At each arm tip of our drone a pod holds the motor below and its controller inside. You have the lower half; the upper half closes on it at z = 0. Datum: rotor axis where it crosses the arm's axis, x outward, z up.

The arm is a 22 mm tube that ends at x = -24, with a 4 mm vertical hole at x = -36 that sets the pod level. The motor's flange bears at z = -20. Its 24 mm spigot ends at z = -17.5, where a metal plate clamps down. Four M3 screws sit on a 30 mm circle at 45 degrees, and the leads rise at x = 16.5 in a 6.5 mm hole.

The controller board spans x = -20.5 to 28.5 and y = ±20.5, at z = -13.7 to -12.1. A lamp lens, 12 mm wide, fills the outer end down to z = -9. Six 2.2 x 9.5 mm tapping screws come down through 4 mm of the upper half. The motor lifts with 48 N and twists with 1.4 N m, in spray and sun. Yearly need: 2,400.

The floor has to fill the 2.5 mm between flange and plate, because the motor is clamped through it. I mould the half in PA6-GF30, which is stiff enough to carry 48 N × 35 mm = 1.7 N m into the tube seat. At 2,400 a year one two-plate mould pays. It parts at z = 0, and the walls lean inward toward the floor for release.

The shell is an oval about 2 mm thick that follows the board with at least 0.6 mm to spare. Behind it a 27 mm half-round neck holds the tube over 22 mm of its length. A tapered peg, 3.85 mm at its foot, enters the tube's hole and sets the rotor upright.

Six ears, 5.8 mm deep with 1.8 mm pilot holes, stand outside the wall, so the screws don't open the room to water. They take the 5.5 mm of screw left below the upper half. The spigot's hole is 24.2 mm, and a notch takes the lens with 0.1 mm all round.

The model, in build123d:

```python
"""Pod base."""

import math
from functools import cache
from build123d import *

ADD, CUT = Mode.ADD, Mode.SUBTRACT
SIDES = (1, -1)  # left, right
DRAFT = math.tan(math.radians(0.75))
TUBE_D = 22
POD_BOTTOM, POD_FLOOR = -20, -17.5
POD_BASE = [(0, -24, 32, 24.5), (-17, -23.6, 31.6, 24.1), (POD_BOTTOM, -22, 30, 22.5)]  # z, back, front, half width
NECK_D, NECK_END, TUBE_END, TUBE_PEG, TUBE_PEG_HOLE = 27, -46, -24, -36, 4
POD_SCREWS = [(x, s * y) for x, y in ((-33, 16.5), (-18, 21), (2, 27.4)) for s in SIDES]
EAR_D = 7.4
EAR_DEPTH = 5.8
POD_SEAT_D = TUBE_D + 0.2
LENS_X, LENS_W, LENS_LOW, LENS_HIGH = 27.5, 12, -9, 19
MOTOR_CIRCLE = 30
LEAD_X = 16.5
LEAD_HOLE = 6.5
SPIGOT_D = 24


def polar(r, angle):
    return r * math.cos(math.radians(angle)), r * math.sin(math.radians(angle))


HERE = Location()
ALONG_X = Plane.YZ.location
MOTOR_SCREWS = [polar(MOTOR_CIRCLE / 2, 45 + 90 * k) for k in range(4)]


def pegs(places, d, z0, z1, mode=ADD, draft=DRAFT, at=HERE):
    """Round bosses or holes, d across at z0 and narrowing toward z1."""
    h, base = abs(z1 - z0), Plane(origin=(0, 0, z0), x_dir=(0.8, 0.6, 0), z_dir=(0, 0, z1 - z0))
    peg = Solid.make_cone(d / 2, d / 2 - draft * h, h, base) if draft else Solid.make_cylinder(d / 2, h, base)
    add([at * Pos(*p) * peg for p in places], mode=mode)


def holes(places, d, z0, z1, at=HERE):
    pegs(places, d, z0, z1, CUT, 0, at)


def rod(d, z0, z1, at=HERE, mode=ADD):
    pegs([(0, 0)], d, z0, z1, mode, 0, at)


def plan(corners, z, inset=0):
    """A wire at height z through anticlockwise corners (x, y, radius), moved in by inset."""
    edges, arcs = [], []
    for before, (x, y, r), after in zip(corners[-1:] + corners, corners, corners[1:] + corners):
        p = Vector(x, y, z)
        a, b = (p - Vector(*before[:2], z)).normalized(), (Vector(*after[:2], z) - p).normalized()
        turn = math.atan2(a.cross(b).Z, a.dot(b))
        p += Vector(0, 0, 1).cross(a + b).normalized() * (inset / math.cos(turn / 2))
        r = max(r - math.copysign(inset, turn), min(r, 1), r / 3) if r else 0
        reach = r * math.tan(abs(turn) / 2)
        arcs.append((p - a * reach, p + (b - a).normalized() * (r / math.cos(turn / 2) - r), p + b * reach, r))
    for arc, following in zip(arcs, arcs[1:] + arcs):
        edges += [Edge.make_three_point_arc(*arc[:3])] if arc[3] else []
        edges.append(Edge.make_line(arc[2], following[0]))
    return Wire(edges)


def stacked(corners, levels):
    """A body through one outline at several (z, inset)."""
    return Solid.make_loft([plan(corners, z, inset) for z, inset in levels], ruled=True)


def both_sides(left):
    """An anticlockwise outline from its left half, given from front to back."""
    return left + [(x, -y, r) for x, y, r in left[::-1]]


def ribs(places, length, width, z0, z1, mode=ADD, r=0):
    """Drafted ribs, pads or windows, full size at z0."""
    rib = stacked(both_sides([(length / 2, width / 2, r), (-length / 2, width / 2, r)]), [(z0, 0), (z1, abs(z1 - z0) * DRAFT)])
    add([p * rib for p in places], mode=mode)


def oval_body(rows, ruled=False):
    """A body through ellipses (z, back, front, half width)."""
    return Solid.make_loft([Wire([Edge.make_ellipse((front - back) / 2, half, Plane(origin=((front + back) / 2, 0, z), x_dir=(1, 0, 0), z_dir=(0, 0, 1)))])
                            for z, back, front, half in [(z, b, f, min(h, (f - b) / 2)) for z, b, f, h in rows]], ruled)


LENS_AT = Pos(LENS_X, 0, 0) * ALONG_X


def lens_outline(grow):
    half = LENS_W / 2 + grow
    return [(half - 0.5, LENS_LOW - grow, 2.5), (half, 0, 0), (half - 0.8, LENS_HIGH + grow, 2.5), (0.8 - half, LENS_HIGH + grow, 2.5), (-half, 0, 0), (0.5 - half, LENS_LOW - grow, 2.5)]


def pod_half(outside, room, up, ear):
    """What base and cover share: the shell, half of the tube clamp, six ears and the lamp's notch."""
    rod(NECK_D, NECK_END, -12, ALONG_X * Rot(0, 0, -90 * up))
    split(bisect_by=Plane.XY, keep=Keep.TOP if up > 0 else Keep.BOTTOM)
    add(outside)
    ribs([Pos(x, y - math.copysign(2, y)) for x, y in POD_SCREWS], EAR_D, EAR_D + 4, 0, up * ear, r=EAR_D / 2 - 0.2)
    add(room, mode=CUT)
    rod(POD_SEAT_D, NECK_END, TUBE_END + 0.4, ALONG_X * Rot(0, 0, -90 * up), CUT)
    rod(TUBE_D - 2.2, TUBE_END, -8, ALONG_X * Rot(0, 0, -90 * up), CUT)
    pegs([(TUBE_PEG, 0)], TUBE_PEG_HOLE - 0.15, up * (TUBE_D / 2 + 0.5), up * (TUBE_D / 2 - 1.6))
    add(LENS_AT * stacked(lens_outline(0.1), [(-1, 0), (8, 0)]), mode=CUT)


POD_BASE_ROOM = [(0, -22, 30, 22.5), (POD_FLOOR, -21.6, 29.6, 22.1)]


@cache
def make_pod_base():
    with BuildPart() as base:
        pod_half(oval_body(POD_BASE, True), oval_body(POD_BASE_ROOM, True), -1, EAR_DEPTH)
        holes(POD_SCREWS, 1.8, 0, -EAR_DEPTH)
        holes(MOTOR_SCREWS, 3.4, POD_BOTTOM, POD_FLOOR)
        holes([(LEAD_X, 0)], LEAD_HOLE, POD_BOTTOM, POD_FLOOR)
        rod(SPIGOT_D + 0.2, POD_BOTTOM, POD_FLOOR, mode=CUT)
    return base.part


result = make_pod_base()
```
